Each shoulder of a toy robot is a dome made of a front and a back shell, with a coloured strip running over its crown. This piece is the strip's half on the left front shell, and serves again on the right back shell.

Requirements, with x across and y up from the shoulder's centre, and depth from the seam between the shells:
- It fills a recess 0.9 mm deep in the dome. The recess starts at y = -2.6, where it runs from x = -2.9 to 10.9, and narrows slightly up to the crown at y = 22, where it meets the seam.
- The dome is about 21 mm deep at the recess's lower end and curves back to the seam at the crown.
- A 2.6 mm hole, 2.9 mm long, runs toward the seam from the recess's floor at (4, 6).
- The shells must come apart for repair.
- Children pick at it.
- 200,000 a year.

A strip in one piece over the crown would tie the two shells together, so this one stops on the seam and its partner continues from there.

It is an ABS moulding, 1.25 mm thick. Of that, 0.8 mm sits in the recess, with 0.1 mm of play under it, and 0.45 mm stands proud, so that the strip reads as a separate band. The sides taper by 0.6° toward the outer face, which frees them from the mould. With the recess's own taper, the gap round the patch grows from about 0.05 mm at the crown, on the seam, to just under 0.5 mm at the lower end.

One peg, 2.4 mm across and 3 mm long, places the patch and takes cement; the recess's edges stop it from turning about the peg. Peg and sides all point toward the seam, so a two-plate mould parted along the outline is enough. The gate lies on the edge.

CAD program (FreeCAD, mm):

```python
"""Shoulder patch A."""

import math

import FreeCAD as App
import Part
from FreeCAD import Vector

DRAFT = 2
RIB_DRAFT = 0.6
PLAY = 0.1  # between pieces that lie in each other
TALL = 45  # past every skin
PEG_D, PEG_L = 2.4, 3  # the trims are cemented on their pegs
INLAY_DEEP = 1.1
PAULDRON_ROWS = [(-23, -18, 19.5, 20), (-12, -19.3, 21, 22), (-2, -17.3, 21.5, 21.7), (8, -14, 21.3, 20.7), (15, -11.3, 18.5, 18),
                 (20, -7.3, 13.5, 12), (22, -3, 9, 6), (22.4, 0, 6, 3)]
PATCH = [(-2.6, -2.3, 1), (10.6, -2.3, 1), (10.2, 30), (-2.2, 30)]
PATCH_PEG = (4, 6)


def tan(angle):
    return math.tan(math.radians(angle))


def outward(a, b):
    """The normal on the right of the edge from a to b."""
    length = math.dist(a[:2], b[:2])
    return (b[1] - a[1]) / length, (a[0] - b[0]) / length


def mitre(point, m, n, by_m, by_n):
    """A corner between edges with the normals m and n, once these have moved out by so much."""
    cross = m[0] * n[1] - m[1] * n[0]
    if abs(cross) < 1e-6:
        return point[0] + m[0] * by_m, point[1] + m[1] * by_m
    return point[0] + (by_m * n[1] - by_n * m[1]) / cross, point[1] + (by_n * m[0] - by_m * n[0]) / cross


def outline(corners, grow=0.0, z=0.0):
    """A closed wire through corners (x, y) or (x, y, radius), grown all round."""
    marks = []
    for k, corner in enumerate(corners):
        m, n = outward(corners[k - 1], corner), outward(corner, corners[(k + 1) % len(corners)])
        r = max(corner[2] + grow, 0.2) if len(corner) > 2 else 0
        centre = Vector(*mitre(corner, m, n, grow - r, grow - r), z)
        ways = [Vector(*m, 0), Vector(m[0] + n[0], m[1] + n[1], 0).normalize(), Vector(*n, 0)]
        marks.append([centre + way * r for way in ways])
    edges = []
    for corner, mark, following in zip(corners, marks, [*marks[1:], marks[0]]):
        if len(corner) > 2:
            edges.append(Part.Arc(*mark).toShape())
        edges.append(Part.LineSegment(mark[2], following[0]).toShape())
    return Part.Wire(edges)


def pad(corners, z0=-3.0, z1=TALL, taper=1.0, true_at=0.0):
    """An outline drawn along Z. It has its size at true_at and narrows by taper."""
    return Part.makeLoft([outline(corners, -(z - true_at) * tan(taper), z) for z in (z0, z1)], True, True)


def resampled(rows):
    """Rows at even steps, on curves that pass through the given ones and never overshoot them."""
    steps = [math.hypot(b[0] - a[0], max(abs(v - u) for u, v in zip(a[1:4], b[1:4]))) for a, b in zip(rows, rows[1:])]
    rates = [[(v - u) / h for u, v in zip(a, b)] for a, b, h in zip(rows, rows[1:], steps)]
    slopes = [rates[0], *([2 * p * q / (p + q) if p * q > 0 else 0 for p, q in zip(a, b)] for a, b in zip(rates, rates[1:])), rates[-1]]
    out, count = [], 2 * len(rows) - 2
    for i in range(count):
        s, k = i * sum(steps) / (count - 1), 0
        while k < len(steps) - 1 and s > steps[k]:
            s, k = s - steps[k], k + 1
        t, h = s / steps[k], steps[k]
        out.append([(1 + 2 * t) * (1 - t) ** 2 * a + t * (1 - t) ** 2 * h * p + t * t * (3 - 2 * t) * b + t * t * (t - 1) * h * q
                    for a, b, p, q in zip(rows[k], rows[k + 1], slopes[k], slopes[k + 1])])
    return out


def arch(low, high, depth, full):
    """The frame of a half section. full: how far its crown and its flank run straight."""
    mid, half = (low + high) / 2, (high - low) / 2
    crown, flank = full
    return [(high, 0), (high - flank * depth * tan(DRAFT), flank * depth), (mid + crown * half, depth),
            (mid - crown * half, depth), (low + flank * depth * tan(DRAFT), flank * depth), (low, 0)]


def body(rows, wall, full):
    """Half of a link, lofted through rows (place, low side, high side, depth) and set in by wall."""
    rows = resampled(rows)
    frames = [arch(*row[1:4], full) for row in rows]
    wires = []
    for k, (row, frame) in enumerate(zip(rows, frames)):
        before, after = max(k - 1, 0), min(k + 1, len(rows) - 1)
        end = 1 - 2 * (row[0] - rows[0][0]) / (rows[-1][0] - rows[0][0])
        normals, moves = [outward(a, b) for a, b in zip(frame, frame[1:])], []
        for j, n in enumerate(normals):
            slope = sum((frames[after][i][c] - frames[before][i][c]) * n[c] for i in (j, j + 1) for c in (0, 1)) / 2 / (rows[after][0] - rows[before][0])
            moves.append(wall * (slope * end - math.hypot(1, slope)))
        normals, moves = [(0, -1), *normals, (0, -1)], [2, *moves, 2]
        corners = [mitre(p, *normals[j:j + 2], *moves[j:j + 2]) for j, p in enumerate(frame)]
        places = [Vector(x, row[0] + end * (wall + z * tan(DRAFT / 2)), z) for x, z in corners]
        spans = len(places) - 2
        curve = Part.BSplineCurve()
        curve.buildFromPolesMultsKnots(places, [3, *[1] * (spans - 1), 3], list(range(spans + 1)), False, 2)
        wires.append(Part.Wire([curve.toShape(), Part.LineSegment(places[-1], places[0]).toShape()]))
    return above(Part.makeLoft(wires, True, False, False, 8), -1 if wall > 0 else 0)


def above(shape, z=0.0):
    return shape.common(Part.makeBox(200, 200, 100, Vector(-100, -100, z)))


def depth_of(shape, at):
    """How far a skin stands from the seam at that place."""
    line = Part.makeLine(Vector(*at, 0), Vector(*at, TALL))
    return max(vertex.Z for vertex in shape.common(line).Vertexes)


def peg(at, floor):
    r = PEG_D / 2
    profile = [(0, floor - PEG_L), (r - 0.3, floor - PEG_L), (r, floor - PEG_L + 0.3), (r, floor + 0.7), (0, floor + 0.7), (0, floor - PEG_L)]
    face = Part.Face(Part.makePolygon([Vector(at[0] + x, at[1], z) for x, z in profile]))
    return face.revolve(Vector(*at, 0), Vector(0, 0, 1), 360)


def pauldron(wall):
    return body(PAULDRON_ROWS, wall, (0.56, 0.54))


def patch_peg():
    return PATCH_PEG, depth_of(pauldron(INLAY_DEEP - 0.2), PATCH_PEG)


def make_shoulder_patch_a():
    """Left front and right back. The strip over the crown parts on the seam, so that the shoulder can be opened."""
    patch = pauldron(-0.45).common(pad(PATCH, taper=RIB_DRAFT, true_at=5))
    patch = patch.cut(pauldron(INLAY_DEEP - 0.2 - PLAY))
    return patch.fuse(peg(*patch_peg())).removeSplitter()


result = make_shoulder_patch_a()
Part.show(result)
```
